The operator of a placement machine types standing up. Provide a shelf for a keyboard of 304 × 120 mm and, to its right, a mouse of 56 × 100 mm. One per machine, 150 a year.

It hangs on the front of a sheet-metal pillar 173.5 mm wide. From the pillar's left edge, three holes for M5 screws lie at 22, 86 and 150 mm, all 917 mm above the floor. A steel plate behind the sheet has the threads. The typing surface should be 940 mm above the floor. To the left of the pillar a hood opens, so nothing may stand there; to the right and forward there is room for 450 mm and 250 mm. Sockets in the pillar reach up to 877 mm above the floor.

Two gussets, 4 mm thick, will be welded underneath, 64 mm apart and centred on the screws. People lean on shelves: allow 100 N at the far front corner.

Keyboard and mouse side by side need about 380 mm, but the pillar is only 173.5 mm wide, so most of the shelf hangs out to the right. That overhang sets the thickness: 5 mm mild steel.

The top is 404 mm wide and reaches 182 mm forward, starting 1 mm inside the pillar's left edge to stay clear of the hood. Only a tongue 161.5 mm wide runs on to the pillar and bends down into a lip 45 mm high, which takes the three screws and ends 18 mm above the sockets. Top and lip are one blank with one bend.

A 100 N load at the far corner acts 285 mm beyond the outer gusset. That is 28.5 N·m on a 170 × 5 mm section, about 40 MPa, and this overhang bends by about 2 mm. Across the lip the same load gives 18 N·m, which the gussets help to carry. The top's corners are rounded to 4 mm; the lip's are square.

The part in FreeCAD (millimetres):

```python
"""Shelf. x = 0 lies 425 to the left of the pillar's left edge, y = 0 on the pillar's front face with -y forward, z = 0 on the floor."""

import math
import FreeCAD as App
import Part
from FreeCAD import Vector

UP = Vector(0, 0, 1)
RIGHT = Vector(1, 0, 0)
FRONT = Vector(0, -1, 0)
SHEET = 1.5
PAN_SHEET = 5
BASE_HALF = 585
FLAT_T = 12
HALF = BASE_HALF + FLAT_T + SHEET
OPENING = 425
PILLAR_X = 511
SHELF_Z = 940
M5_CLEARANCE = 5.5


def fold(x0, x1, rear, top, bottom, depth, t):
    """Bent sheet, inside radius one thickness."""
    def at(y, z):
        return Vector(x0, y, z)

    # both bends share one centre
    cy, cz = rear - 2 * t, top - 2 * t
    k = math.sqrt(0.5)
    outline = Part.Wire([
        Part.makeLine(at(rear - depth, top), at(cy, top)),
        Part.Arc(at(cy, top), at(cy + 2 * t * k, cz + 2 * t * k), at(rear, cz)).toShape(),
        Part.makeLine(at(rear, cz), at(rear, bottom)),
        Part.makeLine(at(rear, bottom), at(rear - t, bottom)),
        Part.makeLine(at(rear - t, bottom), at(rear - t, cz)),
        Part.Arc(at(rear - t, cz), at(cy + t * k, cz + t * k), at(cy, top - t)).toShape(),
        Part.makeLine(at(cy, top - t), at(rear - depth, top - t)),
        Part.makeLine(at(rear - depth, top - t), at(rear - depth, top)),
    ])
    return Part.Face(outline).extrude(RIGHT * (x1 - x0))


SHELF_SCREWS = [Vector(PILLAR_X + 64 * k, SHEET, 917) for k in (-1, 0, 1)]

plate = Part.makeBox(830 - (OPENING + 1), 182 - 12, PAN_SHEET, Vector(OPENING + 1, -182, SHELF_Z - PAN_SHEET))
corners = [e for e in plate.Edges if abs(e.tangentAt(e.FirstParameter).dot(UP)) > 0.999]
plate = plate.makeFillet(4, corners)

flange = fold(OPENING + 6, HALF - 6, 0, SHELF_Z, 895, 30, PAN_SHEET)
shelf = plate.fuse(flange).removeSplitter()

# Clearance holes
holes = [Part.makeCylinder(M5_CLEARANCE / 2, PAN_SHEET + SHEET, spot, FRONT) for spot in SHELF_SCREWS]

result = shelf.cut(holes).removeSplitter()
Part.show(result)
```
